Design the lid that closes a flour shaker's mouth and carries its two outlets: a fine sprinkle and a free pour. Datum: the mouth's flat rim, z up.

- Mouth: 65.4 mm outside, 61.8 mm bore. Three right-hand thread starts, each 104 degrees long, 67.4 mm across the crests, middles at z = -5, 12 mm lead, 0.8 mm crests, 45 degree flanks.
- The neck widens from z = -9.8 downward, at 15 degrees to the level.
- A turning disc, 66 mm across and 1.5 mm thick, lies on the lid and uncovers one outlet at a time, half a turn apart. It has an 11 mm central stud with hooks that catch 6.5 mm below the disc, and a sprung nose of 1.5 mm radius that stands 1.3 mm out from its rim, 190 degrees anticlockwise from the middle of its window, seen from above. The window spans 104 degrees, between radii of 8.5 and 28.5 mm. Half of its rim, on the window's side, is set back 1.8 mm; the set-back ends 1.5 mm past the disc's middle.
- A cover with a 78 mm clear bore passes over everything.
- Loads: 1 N m tightening, 0.15 N m from the disc, 5 N of flour from below.
- Tools cannot turn a core; undercuts are at most 1 mm.
- Food contact; 100,000 a year.

With no turning core, the inner thread has to be pulled off. I use three 60 degree lugs, 1 mm deep with 45 degree flanks. Stripping strains the skirt by about 1 / 33.8 = 3%, which calls for polypropylene, injection moulded. The lugs draw the 1.5 mm deck down on the rim, which is stop and seal. The skirt is 9.5 mm deep, so it ends above the widening neck, and 36 ribs give fingers a hold.

Fifteen 3 mm holes sprinkle, and one 19 mm hole opposite pours. A hub, 6.5 mm long with the deck, takes the stud with 0.15 mm of radial play and gives its hooks an edge to catch.

A ring round the disc has two V notches for the nose, 0.9 mm deep, and its flared top leads the nose in. A lug on the ring meets the ends of the set-back rim and stops the disc after half a turn.

The model, in CadQuery:

```python
"""Sifter lid. Sifting holes toward +X, pouring hole toward -X. Origin: middle of the deck's underside."""

import cadquery as cq
from math import cos, radians, sin, tan

DRAFT = 1
BORE_DRAFT = 0.7
ROOT_R = 0.6  # in inside corners
LEAD_IN = 0.4
STARTS = 3
PITCH = 4
LEAD = STARTS * PITCH
THREAD_DEPTH = 1  # as much as strips off a core
THREAD_PLAY = 0.2  # radial
THREAD_OVERLAP = THREAD_DEPTH - THREAD_PLAY
THREAD_CREST_W = 0.8
THREAD_CREST_R = 0.4
THREAD_FLANK = 45  # centres the cap as it tightens, and is the ramp on which its thread strips
CAP_THREAD_ANGLE = 60
RUN_OUT = 6  # degrees in which each end of a thread sinks to a point
MOUTH_D = 65.4
LID_THREAD_Z = -5  # middle of each start on the mouth, from the mouth's rim
LID_D = 71
LID_T = 1.5
SKIRT_H = 9.5
LID_RIBS = 36  # for the fingers
LID_RIB_W = 2.4
LID_RIB_OUT = 0.5
FENCE_H = 5.2  # raised ring round the selector
FLARE_H = 3  # its flared top leads the selector's nose in
FLARE_W = 1.3
GUTTER_W = 4  # inside the ring: the selector bears only round the outlets
GUTTER_DEPTH = 0.2
HUB_H = 5
HUB_T = 1.2
POUR_D = 19
OUTLET_R = 18.5
SIFT_D = 3
SIFT_ROWS = [(12, 3, 28), (18, 5, 19), (24, 7, 14)]  # radius, holes, angle between them
LUG_W = 3
LUG_OUT = 1.8
NOTCH_FLANKS = (20, 40)  # from the tangent; the tongue climbs the flatter one tip first, so that it does not dig in
SELECTOR_D = 66
PLAY = 0.25  # radial
STUD_D = 11
STUD_PLAY = 0.15  # radial
NOSE_R = 1.5
NOSE_OUT = 1.3
NOSE_PRELOAD = 0.35  # the notches are so much too shallow for the nose
NOSE_ANGLE = 190
NOSE_CENTRE_R = SELECTOR_D / 2 + NOSE_OUT - NOSE_R


def lean(length, angle=DRAFT):
    """How far a face at this angle runs out over this length."""
    return length * tan(radians(angle))


def polar(radius, angle):
    return radius * cos(radians(angle)), radius * sin(radians(angle))


def thread_ridge(crest_r, angle, way):
    """One start, so many degrees long between its run-outs, with its middle on +X at z = 0. way: 1 on a neck, -1 in a cap."""
    crest, depth = THREAD_CREST_W / 2, THREAD_DEPTH + THREAD_PLAY
    root, root_r = crest + lean(depth, THREAD_FLANK), crest_r - way * depth
    path = cq.Wire.makeHelix(LEAD, LEAD * angle / 360, crest_r)
    section = (
        cq.Sketch()
        .polygon([(root_r, -root), (crest_r, -crest), (crest_r, crest), (root_r, root), (root_r, -root)])
        .vertices(">X" if way > 0 else "<X")
        .fillet(THREAD_CREST_R)
        .reset()
    )
    ridge = cq.Workplane("XZ").placeSketch(section).sweep(path, isFrenet=True)
    ends = sorted(ridge.faces("%PLANE").vals(), key=lambda f: f.Center().z)
    for end, tip in zip(ends, (-RUN_OUT, angle + RUN_OUT)):
        point = cq.Vector(*polar(root_r, tip), LEAD * tip / 360)
        outline = end.outerWire()
        tip_outline = outline.translate(point * -1).scale(0.01).translate(point)  # its blunt end is buried in the wall
        ridge = ridge.union(cq.Workplane(obj=cq.Solid.makeLoft([outline, tip_outline], True)))
    return ridge.rotate((0, 0, 0), (0, 0, 1), -angle / 2).translate((0, 0, -LEAD * angle / 720))


def cap_thread(neck_d):
    """All starts of the cap for that neck. Screwed home, each bears under the middle of one of the neck's."""
    ridge = thread_ridge(neck_d / 2 + THREAD_PLAY, CAP_THREAD_ANGLE, -1)
    under = ridge.translate((0, 0, -THREAD_CREST_W - lean(THREAD_OVERLAP, THREAD_FLANK)))
    return [under.rotate((0, 0, 0), (0, 0, 1), 360 / STARTS * i) for i in range(STARTS)]


r, top, fence_r, hub_r = LID_D / 2, LID_T + FENCE_H, SELECTOR_D / 2 + PLAY, STUD_D / 2 + STUD_PLAY
bore_r = MOUTH_D / 2 + THREAD_DEPTH + THREAD_PLAY + lean(LID_THREAD_Z, BORE_DRAFT)
foot = (bore_r + lean(SKIRT_H, BORE_DRAFT), -SKIRT_H)
ahead, behind = NOTCH_FLANKS
apex = cq.Vector(*polar(NOSE_R / cos(radians(ahead + behind) / 2), (ahead - behind) / 2))

# Skirt, deck and the ring round the selector. The thread draws the deck down on the mouth's rim, which is the seal
half = (
    cq.Sketch()
    .polygon([
        (0, 0), (bore_r, 0), foot, (r, -SKIRT_H), (r - lean(SKIRT_H + top), top),
        (fence_r + FLARE_W, top), (fence_r, top - FLARE_H), (fence_r, LID_T), (0, LID_T), (0, 0),
    ])
    .vertices(cq.NearestToPointSelector((r, top, 0)))
    .fillet(LEAD_IN)
    .reset()
    .vertices(cq.NearestToPointSelector((*foot, 0)))
    .chamfer(LEAD_IN)
    .reset()
)
hub = cq.Solid.makeCone(hub_r + HUB_T, hub_r + HUB_T + lean(HUB_H), HUB_H, pnt=cq.Vector(0, 0, -HUB_H))
lid = (
    cq.Workplane("XZ")
    .placeSketch(half)
    .revolve(360, (0, 0, 0), (0, 1, 0))
    .union(cq.Workplane(obj=hub))
    .edges("%CIRCLE")
    .filter(lambda e: abs(e.Center().z) < 0.01)
    .fillet(ROOT_R)
)
ribs = (
    cq.Workplane("XY", origin=(0, 0, -SKIRT_H))
    .polarArray(r, 0, 360, LID_RIBS)
    .rect(2 * LID_RIB_OUT, LID_RIB_W)
    .extrude(SKIRT_H + top - FLARE_H, taper=DRAFT)
)
lid = lid.union(ribs)
for thread in cap_thread(MOUTH_D):
    lid = lid.union(thread.translate((0, 0, LID_THREAD_Z)))
gutter = (
    cq.Workplane("XY", origin=(0, 0, LID_T))
    .circle(fence_r)
    .circle(fence_r - GUTTER_W)
    .extrude(-GUTTER_DEPTH)
)
lid = lid.cut(gutter)

# A lug ends the selector's half turn, and a flat V at each end takes the selector's nose
lug = (
    cq.Workplane("XY", origin=(0, fence_r - LUG_OUT, LID_T - GUTTER_DEPTH))
    .box(LUG_W, LUG_OUT + LEAD_IN, FENCE_H - FLARE_H, centered=(True, False, False))
)
lid = lid.union(lug)
notch = (
    cq.Workplane("XY", origin=(NOSE_CENTRE_R - NOSE_PRELOAD, 0, LID_T - GUTTER_DEPTH))
    .polyline([
        apex,
        apex + cq.Vector(*polar(2 * NOSE_R, 90 + ahead)),
        apex + cq.Vector(*polar(2 * NOSE_R, 270 - behind)),
    ])
    .close()
    .extrude(FENCE_H + GUTTER_DEPTH)
)
for angle in (NOSE_ANGLE, NOSE_ANGLE + 180):
    lid = lid.cut(notch.rotate((0, 0, 0), (0, 0, 1), angle))

# Bearing hole and the two outlets
lid = lid.cut(cq.Workplane("XY").circle(hub_r).extrude(LID_T))
lid = lid.cut(cq.Workplane("XY", origin=(-OUTLET_R, 0, 0)).circle(POUR_D / 2).extrude(LID_T))
for radius, count, step in SIFT_ROWS:
    lid = lid.cut(
        cq.Workplane("XY")
        .polarArray(radius, -step * (count - 1) / 2, step, count, fill=False)
        .circle(SIFT_D / 2)
        .extrude(LID_T)
    )
hub_bore = cq.Solid.makeCone(hub_r + lean(HUB_H), hub_r, HUB_H, pnt=cq.Vector(0, 0, -HUB_H))
lid = (
    lid.cut(cq.Workplane(obj=hub_bore))
    .edges("%CIRCLE")
    .filter(lambda e: abs(e.Center().z - LID_T) < 0.01 and abs(e.radius() - hub_r) < 0.01)
    .chamfer(LEAD_IN)
)

result = lid
```
